We need 300,000 backs a year for a black toy spider that falls from 850 mm, when its 8 g motor can push rearward with an estimated 190 N. From the axle's centre (x along it, y rearward, z up), the back closes on the lower shell at z 0, 30 mm wide from y −18.4 to 37.6, where 2 mm screws rise to z 3.7 in 4 mm sockets 0.8 deep at (±10.5, 8.4). It holds down 4.4 mm gearbox bearings at x ±13 to ±14.8, a 12 mm motor (top z 15.7, rear y 27.9), contact shoulders (±9.55, 15.6, 3.9) and a switch (top z 1.85, y 35.9), whose 1.5 mm square knob passes through the rear wall at z 0 and slides 1 mm to either side of x 0; it clears the gearbox (z 19.2), 4.8 mm hub sleeves (x 15) and hubs (x 17.9), carries a glued 1 mm panel pegged at y −12.6 and 8, and hooks under the head's rear wall at y −18.5, z 1.2.

ABS suits the glued panel and takes tapping screws, and moulding suits the volume. The skin is 1 mm thick. A core forms the inside from below, and two slides form the raised armour on the flanks. The rear armour is cored out behind, so that its wall stays even.

One bulkhead, 1 mm thick at y 15.6, arches over the motor with about 0.1 mm of play and keeps both contacts down. Two short pads do the same for the switch.

Behind the motor stands a rib 2.8 mm wide, 0.3 mm clear of the can. On its own it would be a small cantilever under 190 N, so a 1 mm gusset ties it to the roof.

The panel lies on a 0.9 mm ledge and two cross straps with holes for its pegs. Spigots at the screws locate the two shells, and a 5 mm wide tongue at the front goes under the head's wall, which saves a front screw.

CAD program (build123d, mm):

```python
"""Upper shell."""

import math
from functools import cache
from build123d import *

DRAFT = 1
PLAY, SLACK, LEAD_IN = 0.05, 0.12, 0.3  # a side: in small seats, and between large mouldings
FAR = 60  # longer than the body in any direction
BODY_ROWS = [(-18.8, 7.4, 9.5, 2.1, 3.9, 1.8), (-16.3, 9.3, 13.2, 2.3, 4.6, 1.8), (-14, 10.9, 16.4, 2.6, 5.4, 1.8), (-11, 12.4, 18.6, 2.8, 6.6, 2),
             (-6, 13.9, 20.4, 3, 8.5, 2.3), (1, 14.8, 21.4, 2.9, 9.1, 3), (7, 15, 21.8, 2.8, 9.1, 3.1), (13, 14.5, 21.4, 2.7, 9, 3.1), (18, 13.5, 20.6, 2.8, 8.9, 3.1),
             (23, 12.1, 19.3, 3, 8.3, 3.1), (28, 10.2, 17.8, 3.2, 7.5, 3.1), (32.5, 8.1, 15.9, 3.3, 6.7, 3.1), (36, 6.3, 13.4, 3.4, 5.8, 3.1), (38.2, 4.6, 10.2, 3.2, 4.7, 3)]
BODY_FRONT, BODY_TOP, BODY_REAR = -18.4, 24, 37.6
WALL = 1
COLLAR_Z, COLLAR_R, COLLAR_W = 3.9, 9.1, 2.2
SKIRT_RISE, ARMOUR_RISE, PLATE_RISE, RIDGE_RISE, CREST_RISE, HOLLOW_DEPTH = 0.4, 0.6, 1.1, 1.3, 1.45, 0.3
PANEL_PLAN = [(4.3, -19), (4.4, -16.2), (6.3, -13.5), (6.8, -11.8), (8.4, -10.1), (8.6, -7.8), (7.5, -6.4), (7.7, -4.9), (6.2, -3.2), (6.5, -0.4), (7.4, 1.4),
              (9.3, 4.3), (11.1, 7.6), (10.8, 11), (10.7, 15.4), (3.9, 24), (3.7, 27.2), (1.5, 27.2), (1.8, 21), (3.5, 18), (1.7, 15.2), (0, 11.2)]
ARMOUR_FLANK = [(-16.7, 9.6), (-14.2, 13.3), (-10.9, 15.5), (-6.7, 17.2), (-2.4, 18.5), (0.3, 16.6), (4.1, 14.1), (8.4, 11.8), (13.5, 10.1), (14.5, 8.6),
                (27, 11.8), (33.4, 11.8), (33.2, 26), (-16.6, 26)]
PLATE_PLAN = [(5.5, -1.8), (8.7, 1.3), (10.7, 3.2), (12.2, 5), (13.5, 6.8), (13.1, 11.2), (12.8, 16.1), (11.4, 19.4), (9.4, 22.8), (9.6, 27.2), (7.4, 32.6),
              (7.1, 28.2), (5.1, 25.8), (3.2, 23.4), (4.4, 19), (4.4, 5)]
CREST_PLAN = [(0, 9), (2.6, 14.8), (4.3, 18), (2.5, 21.2), (2.2, 26.6), (4.2, 27.6), (6.2, 29.4), (4.8, 31.6), (2.8, 30.4), (1.6, 32.6), (0, 33)]
CREST_STUDS = [(17.8, 20.7, 2.2), (28.6, 17.9, 2)]  # Y, Z, radius
RIDGE_FLANK = [(-10.7, 7.9), (-6.5, 10.8), (-2.8, 11.9), (2.2, 11.3), (8.1, 8.4), (13.1, 9), (19.6, 11.3), (27.6, 12.4), (27.8, 10.8), (20, 9.5), (13.4, 7.1),
               (7.8, 6.7), (1.9, 9.2), (-2.5, 9.7), (-5.9, 8.7), (-9.9, 6.8)]
SKIRT_FLANK = [(-16.9, 5.7), (-13.6, 6.3), (-10.1, 6.2), (-9.9, 7.6), (-6.1, 9.8), (2.2, 10.2), (8, 7.5), (7, 5.6), (2.6, 6.8), (-2.2, 6.8), (-5.8, 3.4), (-6.4, 0.6), (-16.9, 0.6)]
RAIL_FLANK = [(-17.4, 2.3), (-15.2, 3.1), (-12, 3.3), (-9.2, 2.2), (-8, 2.8), (-6.8, 2.1), (-3, 1.4), (-3, -1), (-17.4, -1)]
HOLLOW_FLANK = [(-6.8, 10.2), (-5.6, 12.2), (-2.7, 13.3), (-0.7, 15.3), (-2.5, 17.3), (-6.3, 16), (-10.3, 14.3), (-13.3, 12.3), (-15.5, 9), (-15.9, 9.5),
                (-13.7, 12.8), (-10.5, 14.8), (-6.5, 16.6), (-2.4, 18.8), (0.7, 16.7), (4.3, 14.3), (8.6, 12), (13.6, 10.4), (13.2, 8.4), (8.2, 7.8), (2.2, 10.6),
                (-2.5, 11.2)]  # it runs forward as a groove under the armour
ARMOUR_CORE = [(9.7, 21), (9.2, 24), (7.2, 28.4), (5.2, 32.2)]  # the armour is cored out behind the ledge
HOLLOW_BACKING = [(-7.5, 7.4), (14, 7.4), (14.4, 26), (-7.9, 26)]  # the wall is made up behind it
BEADS = [((13.1, -4.4, 10.2), (11.3, 3, 16.4), 2.4), ((14.3, 6.6, 7), (13.4, 13.8, 11), 2), ((14.3, 13.4, 4.6), (12.9, 19.4, 7), 3.4),
         ((13.2, 18.4, 6.4), (11.1, 25.2, 9), 3.8), ((11.6, 23.8, 8.2), (8.8, 31, 10.4), 3.8), ((9.2, 29.6, 9.6), (6.2, 35.8, 12.8), 3.2)]
BEAD_ROOT = 4.5
BOSS_R, BOSS_ROOT_X, BOSS_X, NECK_D, NECK_X = 6.2, 13.3, 16, 7.4, 17.5  # six-sided boss and round neck, which lift out past the hub's skirt
PANEL_FLOOR, LEDGE_W, LEDGE_T, LEDGE_LOW, LEDGE_END = 9.3, 1.1, 0.9, 12.4, 20.5  # seat of the back panel
LEDGE_PLAN = [(3.2, -16), (5.9, -11.8), (6.5, -6.4), (5.2, -3.2), (5.6, -0.1), (9.8, 7.9), (9.7, 14.6), (4.6, 21), (2.4, 21), (4.5, 18), (0, 9)]
STRAP_Y, STRAP_W, PANEL_PEG_D, PANEL_PEG_Z = (-12.6, 8), 3.6, 1.5, (14, 18.2)
HEAD_REAR = BODY_FRONT - 0.1
HUB_SLEEVE_D = 4.8
CROWN_AT = (-2.5, 10.7)
MOTOR_D = 12
MOTOR_FLATS = 10
MOTOR_L = 22
MOTOR_Y = 5.9
CASE_SHOULDER_X = 12.9
CASE_BEARING_D = 4.4
CASE_BEARING_X = 14.8
CONTACT_X = 9.55
CONTACT_Z = (-7, 3.9)
SWITCH_SIZE = (8.5, 3.5, 3.7)
SWITCH_Y = 35.9
SWITCH_TRAVEL = 2
KNOB = 1.5
BULKHEAD_Y = 15.6
STOP_GUSSET_W = 1  # behind the motor's stop
SCREW_PILOT = 1.6
SCREW_BOSS_D = 4
BODY_SCREW_AT = (10.5, 8.4)
BODY_BOSS_Z = -0.8
MOTOR_Z, MOTOR_REAR = CROWN_AT[1], MOTOR_Y + MOTOR_L
SLOPE = math.tan(math.radians(DRAFT))


def eased(rows, count):
    """Rows at even steps, on curves that pass through the given ones without overshooting them."""
    steps = [math.dist(a[:3], b[:3]) for a, b in zip(rows, rows[1:])]
    rates = [[(v - u) / h for u, v in zip(a, b)] for a, b, h in zip(rows, rows[1:], steps)]
    slopes = [rates[0], *([2 * p * q / (p + q) if p * q > 0 else 0 for p, q in zip(a, b)] for a, b in zip(rates, rates[1:])), rates[-1]]
    out = []
    for i in range(count):
        s, k = i * sum(steps) / (count - 1), 0
        while k < len(steps) - 1 and s > steps[k]:
            s, k = s - steps[k], k + 1
        t, h = s / steps[k], steps[k]
        out.append([(1 + 2 * t) * (1 - t) ** 2 * a + t * (1 - t) ** 2 * h * p + t * t * (3 - 2 * t) * b + t * t * (t - 1) * h * q
                    for a, b, p, q in zip(rows[k], rows[k + 1], slopes[k], slopes[k + 1])])
    return out


def oval(angle, fullness):
    """A point of the unit superellipse: fullness 2 is a circle, 4 a rounded square."""
    c, s = math.cos(angle), math.sin(angle)
    r = (abs(c) ** fullness + abs(s) ** fullness) ** (-1 / fullness)
    return r * c, r * s


@cache
def skin(rise=0.0, side=1):
    """The back (side 1) or the belly (side -1) as a solid, grown by rise. It runs a little past the parting and both ends."""
    rows, wires = eased(BODY_ROWS, 18), []
    for k, row in enumerate(rows):
        a, b = rows[max(k - 1, 0)], rows[min(k + 1, len(rows) - 1)]
        half, high = (row[i] + rise * min(math.hypot(1, (b[i] - a[i]) / (b[0] - a[0])), 1.6) for i in (1, 2 if side > 0 else 4))
        arch = [oval(math.radians(-12 + 12 * i), row[3 if side > 0 else 5]) for i in range(18)]
        points = [Vector(x * (half - 0.025 * z * high), row[0], side * z * high) for x, z in arch]
        wires.append(Wire([Edge.make_spline(points, parameters=list(range(18))), Edge.make_line(points[-1], points[0])]))
    return Solid.make_loft(wires)


def face_of(points, plane=Plane.XY):
    return plane * Face(Wire.make_polygon(points))


def both_halves(plan):
    """The whole plan from its left half."""
    return [*plan, *((-x, y) for x, y in reversed(plan) if x)]


def upright(plan, low=-FAR, high=FAR):
    """A prism along Z."""
    return Solid.extrude(face_of(plan, Plane.XY.offset(low)), (0, 0, high - low))


def crosswise(flank, left=-FAR, right=FAR):
    """A prism along X."""
    return Solid.extrude(face_of(flank, Plane.YZ.offset(left)), (right - left, 0, 0))


def block(x, y, z):
    """A box between two values on each axis."""
    return Solid.make_box(*(abs(b - a) for a, b in (x, y, z)), Plane((min(x), min(y), min(z))))


def rod(start, end, d, end_d=None):
    """A cylinder or cone between two points."""
    way = Vector(end) - Vector(start)
    plane = Plane(start, z_dir=way)
    return Solid.make_cone(d / 2, end_d / 2, way.length, plane) if end_d else Solid.make_cylinder(d / 2, way.length, plane)


def peg(root, tip, d):
    """A round peg with a lead-in at its tip."""
    with BuildPart() as pin:
        with BuildSketch(Plane(root, z_dir=Vector(tip) - Vector(root))):
            Circle(d / 2)
        extrude(amount=math.dist(root, tip))
        chamfer(pin.faces().sort_by_distance(tip)[0].edges(), LEAD_IN)
    return pin.part


def bead(start, end, d):
    """An oval bead on the left flank between two points."""
    # its sides run straight on into the skin
    a, b = Vector(start), Vector(end)
    wide, tall = (d / 2 * math.hypot(1, rise / (b.Y - a.Y)) for rise in (b.X - a.X, b.Z - a.Z))
    outline = [(-BEAD_ROOT, 1.1), (-BEAD_ROOT / 2, 1.07), *(oval(math.radians(turn), 2) for turn in range(80, -81, -32)), (-BEAD_ROOT / 2, -1.07), (-BEAD_ROOT, -1.1)]
    wires = []
    for t, f in ((0, 0.3), (0.1, 0.65), (0.28, 0.92), (0.5, 1), (0.72, 0.92), (0.9, 0.65), (1, 0.3)):
        points = [a + (b - a) * t + Vector(x * wide * f if x > 0 else x, 0, z * tall * f) for x, z in outline]
        wires.append(Wire([Edge.make_spline(points, parameters=[0, 1.5, *range(3, 9), 9.5, 11]), Edge.make_line(points[-1], points[0])]))
    return Solid.make_loft(wires)


def pair(shape):
    """A feature of the left side and its twin on the right."""
    return [shape, shape.mirror(Plane.YZ)]


def trunk(inset=0.0, side=1):
    """All between the drafted end faces of a shell, on its side of the parting."""
    lean, front, rear, low = FAR * SLOPE, BODY_FRONT + inset, BODY_REAR - inset, -side * inset / 2
    return crosswise([(front, low), (rear, low), (rear - lean, side * FAR), (front + lean, side * FAR)])


def panel_plan(grow=0.0):
    """The outline of the back panel, grown or shrunk all round."""
    corners, grown = [Vector(p) for p in both_halves(PANEL_PLAN)], []
    for a, b, c in zip(corners[-1:] + corners, corners, corners[1:] + corners[:1]):
        m, n = (way.normalized().cross(Vector(0, 0, 1)) for way in (b - a, c - b))
        grown.append(b + (m + n) * (grow / max(1 + m.dot(n), 0.5)))
    return Wire.make_polygon(grown)


def panel_prism(grow=0.0, floor=PANEL_FLOOR):
    """The room of the back panel, drafted upward."""
    return Solid.make_loft([Pos(0, 0, z) * panel_plan(grow + (z - BODY_TOP + 6) * 0.7 * SLOPE) for z in (floor, BODY_TOP)], ruled=True)


@cache
def collar():
    """The ring round the neck."""
    with BuildPart() as ring:
        with BuildSketch(Plane((0, BODY_FRONT + 0.15, COLLAR_Z), x_dir=(0, 0, -1), z_dir=(0, 1, 0))):
            Circle(COLLAR_R)
        extrude(amount=COLLAR_W)
        fillet(ring.edges().filter_by(GeomType.CIRCLE).sort_by(Axis.Y)[0], 0.7)
    return ring.part


@cache
def axle_boss():
    """The six-sided boss over the left end of the axle."""
    with BuildPart() as boss:
        for x, radius in ((BOSS_ROOT_X, BOSS_R + 0.1), (BOSS_X - 0.3, BOSS_R), (BOSS_X + 0.3, BOSS_R - 1.6)):
            with BuildSketch(Plane.YZ.offset(x)):
                RegularPolygon(radius, 6)
        loft(ruled=True)
    return boss.part


@cache
def axle_neck():
    """The round neck behind the left hub."""
    with BuildPart() as neck:
        with BuildSketch(Plane.XZ):
            Polygon((BOSS_ROOT_X, 0), (NECK_X, 0), (NECK_X, 1), (NECK_X - 0.15, NECK_D / 2), (BOSS_ROOT_X, NECK_D / 2), align=None)
        revolve(axis=Axis.X)
    return neck.part


def axle_way():
    """The seats of the gear case's bearings, and room for the hubs' sleeves."""
    return [rod((-NECK_X, 0, 0), (NECK_X, 0, 0), CASE_BEARING_D + 2 * PLAY), *pair(rod((CASE_BEARING_X - 0.2, 0, 0), (FAR, 0, 0), HUB_SLEEVE_D + 0.8))]


def knob_way():
    reach, half = (KNOB + SWITCH_TRAVEL) / 2 + 0.35, KNOB / 2 + 0.25
    return block((-reach, reach), (SWITCH_Y - 1, FAR), (-half, half))


def rib(x, y, foot, tip):
    """A drafted rib along Z, of that plan at its tip."""
    g = abs(tip - foot) * 0.6 * SLOPE
    plan = lambda g, z: Wire.make_polygon([(x[0] - g, y[0] - g, z), (x[1] + g, y[0] - g, z), (x[1] + g, y[1] + g, z), (x[0] - g, y[1] + g, z)])
    return Solid.make_loft([plan(g, foot), plan(0, tip)], ruled=True)


def post(x, y, foot, tip, d):
    """A drafted boss or cored hole along Z, of that diameter at its tip."""
    return rod((x, y, foot), (x, y, tip), d + 2 * abs(tip - foot) * 0.8 * SLOPE, d)


def bearing_pads(foot, tip):
    """They carry the gear case's bearings and stop its shoulders"""
    return pair(rib((CASE_SHOULDER_X + 0.1, BOSS_X), (-NECK_D / 2 + 0.3, NECK_D / 2 - 0.3), foot, tip))


def armour_core(grow=0.0):
    """The room under the rear armour, which keeps the wall even there"""
    plan = [(x + grow, y + grow * (y > LEDGE_END + 1)) for x, y in ARMOUR_CORE]
    return skin(ARMOUR_RISE - WALL + grow) & upright(both_halves(plan), LEDGE_LOW - 2)


@cache
def make_upper_shell():
    top = BODY_TOP
    with BuildPart() as fittings:
        x, y = BODY_SCREW_AT
        add(pair(post(x, y, top, -1, SCREW_BOSS_D)))
        add(pair(rib((x, 16), (y - WALL / 2, y + WALL / 2), top, -1)))
        add(bearing_pads(top, -1))
        # the bulkhead keeps the motor and both contacts down
        add(rib((-16, 16), (BULKHEAD_Y - 0.5, BULKHEAD_Y + 0.5), top, CONTACT_Z[1] + 0.1))
        motor_top, side = MOTOR_Z + MOTOR_FLATS / 2 + SLACK, MOTOR_D / 2 + 0.3
        arch = both_halves([(CONTACT_X - 0.25, 0), (CONTACT_X - 0.35, 5.6), (side + 0.2, 7), (side, motor_top - 2.2), (side - 2.2, motor_top)])
        extrude(face_of(arch, Plane.XZ.offset(-BULKHEAD_Y)), amount=1, both=True, mode=Mode.SUBTRACT)
        # a short rib with a lead-in stops the motor, well above its leads, and a gusset ties it to the roof for a fall on the rear; two pads keep the switch down
        stop, low = MOTOR_REAR + 0.3, motor_top - 2.8
        add(rib((-1.4, 1.4), (stop, stop + 1.2), top, low) - crosswise([(stop - 0.1, low - 0.1), (stop + 0.6, low - 0.1), (stop - 0.1, low + 1)]))
        add(rib((-STOP_GUSSET_W / 2, STOP_GUSSET_W / 2), (stop + WALL, BODY_REAR), top, low))
        add(pair(rib((2.2, 3.2), (SWITCH_Y - 1.2, BODY_REAR - 0.9), top, SWITCH_SIZE[2] / 2 + SLACK)))
    with BuildPart() as seat:  # the ledge and the two straps under the back panel
        add(panel_prism(LEDGE_W, LEDGE_LOW))
        with BuildSketch(Plane.XY.offset(LEDGE_LOW)):
            add(face_of(both_halves(LEDGE_PLAN)))
            with Locations((0, LEDGE_END)):
                Rectangle(FAR, FAR, align=(Align.CENTER, Align.MIN))
            with Locations(*((0, y) for y in STRAP_Y)):
                Rectangle(FAR, STRAP_W, mode=Mode.SUBTRACT)
        extrude(amount=top, mode=Mode.SUBTRACT)
        add(skin(-WALL - 0.1 - LEDGE_T), mode=Mode.SUBTRACT)
    with BuildPart() as room:
        add(skin(-WALL) & trunk(WALL))
        add(armour_core())
        backing = crosswise(HOLLOW_BACKING) - panel_prism(LEDGE_W / 2, LEDGE_LOW) - skin(-WALL - HOLLOW_DEPTH + 0.1)
        for feature in (backing, seat.part, fittings.part):
            add(feature, mode=Mode.SUBTRACT)
    with BuildPart() as shell:
        add(skin())
        add(crosswise(HOLLOW_FLANK) - skin(-HOLLOW_DEPTH), mode=Mode.SUBTRACT)
        add(skin(SKIRT_RISE) & crosswise(SKIRT_FLANK))
        add(skin(ARMOUR_RISE) & crosswise(ARMOUR_FLANK))
        for plate in pair(upright(PLATE_PLAN, 12)):
            add(skin(PLATE_RISE) & plate)
        add(skin(CREST_RISE) & upright(both_halves(CREST_PLAN), 15))
        add([Pos(0, y, z) * Rot(0, 90, 0) * Solid.make_sphere(r) for y, z, r in CREST_STUDS])
        for flank in (RIDGE_FLANK, RAIL_FLANK):
            add(skin(RIDGE_RISE) & crosswise(flank))
        for start, end, d in BEADS:
            add(pair(bead(start, end, d)))
        add([collar(), *pair(axle_boss() + axle_neck())])
        add(trunk(), mode=Mode.INTERSECT)
        add(room.part, mode=Mode.SUBTRACT)
        add(pair(peg((*BODY_SCREW_AT, 0), (*BODY_SCREW_AT, BODY_BOSS_Z), SCREW_BOSS_D - 0.2)))  # spigots in the lower shell
        add(panel_prism() - skin(-WALL - 0.1), mode=Mode.SUBTRACT)
        add(block((-2.5, 2.5), (HEAD_REAR - 1.8, BODY_FRONT + 0.6), (0, 1.2)))  # tongue under the head's rear wall
        add([*axle_way(), knob_way()], mode=Mode.SUBTRACT)
        add(pair(rod((*BODY_SCREW_AT, BODY_BOSS_Z), (*BODY_SCREW_AT, 12), SCREW_PILOT, SCREW_PILOT - 0.24)), mode=Mode.SUBTRACT)
        add([rod((0, y, z - 1), (0, y, top), PANEL_PEG_D + 0.1) for y, z in zip(STRAP_Y, PANEL_PEG_Z)], mode=Mode.SUBTRACT)
    return shell.part


result = make_upper_shell()
```
